This housing carries the drive shaft of a vertical belt axis. Datum: the shaft's axis at the belt's middle; "ahead" is toward the column.

- Shaft 10 mm; bearings 10 × 22 × 6 with inner faces at ±9.5 mm. Between them a pulley, 22.7 mm over its teeth, which are 17 mm wide, is fitted together with the shaft.
- One bearing sits in a separate cap on one side; a motor plate lies on the other. Each has M4 screws on a 32 mm square, 22.5 mm from the datum.
- Mounting plate: rear face 49 mm ahead, window 26.2 mm wide, M4 holes at ±10 mm up, ±18.6 across.
- Two idlers, 35 mm across and 19 wide, 57 mm ahead, 20.8 above and below. Their spacers reach back to 51 mm ahead.
- Loads: 230 N ahead on the pulley; 75 N from a second belt, 39.5 mm to the side.
- 500 a year.

The box needs thick sides for bearings and threads and an open middle for the belt. A hollow 45 mm square extrusion in 6063 gives both: its 37 × 18 mm void leaves 13.5 mm sides. It is sawn to 73 mm and milled.

The pulley is too big to pass a 22 mm bearing seat. So one side is opened to 32 mm, which also centres the bearing cap, and the far seat is bored through that opening in the same set-up. Both bearings then line up, which the overhung second belt calls for.

The front steps in to a nose 26 mm wide that enters the plate's window by 1.5 mm and centres the box sideways. It ends 0.5 mm short of the idler spacers, so the box seats on the plate and not on them. A 21 mm fork through the nose gives the idlers 1 mm on each side. The open rear end is tapped M3 for a lid.

The model, in build123d:

```python
"""Drive box. x is up, y toward the motor plate and z back, away from the column; the brief's datum is at (0, 0, 117)."""

import math
from build123d import *

PITCH = {3: 0.5, 4: 0.7, 5: 0.8, 6: 1.0, 8: 1.0}
LEAD_IN = 0.4
SIDES = (-1, 1)
Y = Vector(0, 1, 0)
Z = Vector(0, 0, 1)
DOWN = (Align.CENTER, Align.CENTER, Align.MAX)


def grid(x, y, z):
    return [(i * x, j * y, z) for j in SIDES for i in SIDES]


FIN_GAP = 1.8
RELIEF_DEPTH = 0.5
Z_CAR_BACK = 60
BACK_T = 8
BOX_FRONT = Z_CAR_BACK + BACK_T
SHAFT_Z = 117
BOX_W, BOX_R, BOX_VOID, BOX_BORE, BOX_RIBS = 45, 3, (37, 18), 32, (-12, -4, 4, 12)
BOX_END = SHAFT_Z + BOX_W / 2
NOSE_W, NOSE_TIP, NOSE_FORK, FORK_W = 26, 66.5, 79, 21  # the nose ends clear of the idler spacers
SHAFT_BEARING, SHAFT_BEARING_AT, SHAFT_RELIEF_D, SHAFT_CLEAR_D = (10, 22, 6), 9.5, 18, 11  # 6900
BOX_SCREWS, BOX_THREAD = grid(10, 18.6, BOX_FRONT), 9.2
BOX_SQUARE = 16  # half the bolt square on both sides of the box
LID_SCREWS = grid(9.5, 16, BOX_END)
LID_THREAD = 5.4


def outline(corners, plane=Plane.XY):
    """A face through corners (x, y), or (x, y, radius) where they are rounded."""
    spots, bends = [Vector(c[0], c[1]) for c in corners], []
    for k, (here, corner) in enumerate(zip(spots, corners)):
        if len(corner) == 2:
            bends.append((here,))
            continue
        back, on = (spots[k - 1] - here).normalized(), (spots[(k + 1) % len(spots)] - here).normalized()
        half, r = math.acos(back.dot(on)) / 2, corner[2]
        reach = r / math.tan(half)
        bends.append((here + back * reach, here + (back + on).normalized() * (r / math.sin(half) - r), here + on * reach))
    edges = []
    for k, bend in enumerate(bends):
        edges.append(Edge.make_line(bends[k - 1][-1], bend[0]))
        if len(bend) == 3:
            edges.append(Edge.make_three_point_arc(*bend))
    with BuildSketch(plane) as face:
        add(Face(Wire(edges)))
    return face.sketch


def turned(corners, mode=Mode.ADD):
    """Revolves corners (radius, z) about z."""
    revolve(outline(corners, Plane.XZ), Axis.Z, mode=mode)


def facing(spots, way):
    """Places whose z points out of a face."""
    return [Plane(origin=spot, z_dir=way).location for spot in spots]


def bored(d, depth):
    Cylinder(d / 2, depth, align=DOWN, mode=Mode.SUBTRACT)


def seat(d, depth):
    """A flat-bottomed fit with its lead-in."""
    bored(d, depth)
    Cone(d / 2 - LEAD_IN, d / 2 + LEAD_IN, 2 * LEAD_IN, align=DOWN, mode=Mode.SUBTRACT)


def drilled(d, depth):
    with BuildPart() as bit:
        turned([(0, 0), (d / 2, 0), (d / 2, -depth), (0, -depth - 0.3 * d)])
    add(bit.part, mode=Mode.SUBTRACT)


def tap_drill(d, depth):
    """Diameter and depth of the hole under a blind thread."""
    return d - PITCH[d], depth + 2 * PITCH[d]


def tapped(d, depth):
    drilled(*tap_drill(d, depth))
    bored(d, depth)


def box_section():
    with BuildSketch() as section:
        RectangleRounded(BOX_W, BOX_W, BOX_R)
        RectangleRounded(*BOX_VOID, 0.5, mode=Mode.SUBTRACT)
        with Locations(*[(s * BOX_W / 2, y) for s in SIDES for y in BOX_RIBS]):
            Circle(FIN_GAP / 2, mode=Mode.SUBTRACT)
    return section.sketch


def box_side_threads(side):
    return [(x, side * BOX_W / 2, SHAFT_Z + z) for x, z, _ in grid(BOX_SQUARE, BOX_SQUARE, 0)]


deep = BOX_W / 2 + SHAFT_BEARING_AT + SHAFT_BEARING[2]
with BuildPart() as box:
    extrude(Plane.XY.offset(NOSE_TIP) * box_section(), BOX_END - NOSE_TIP)
    # The nose is the pilot in the mounting plate's window, and is forked round the idlers
    with Locations(*[(0, s * (NOSE_W + BOX_W) / 2, BOX_FRONT) for s in SIDES]):
        Box(BOX_W + 2, BOX_W, BOX_W, align=DOWN, mode=Mode.SUBTRACT)
    with Locations((0, 0, NOSE_FORK)):
        Box(BOX_W + 2, FORK_W, BOX_W, align=DOWN, mode=Mode.SUBTRACT)
    with Locations(*facing([(0, -BOX_W / 2, SHAFT_Z)], -Y)):
        seat(BOX_BORE, BOX_W / 2)
        bored(SHAFT_BEARING[1], deep)
        bored(SHAFT_RELIEF_D, deep + RELIEF_DEPTH)
        bored(SHAFT_CLEAR_D, BOX_W)
    with Locations(*facing(box_side_threads(-1), -Y), *facing(box_side_threads(1), Y), *facing(BOX_SCREWS, -Z)):
        tapped(4, BOX_THREAD)
    with Locations(*LID_SCREWS):
        tapped(3, LID_THREAD)

result = box.part
```
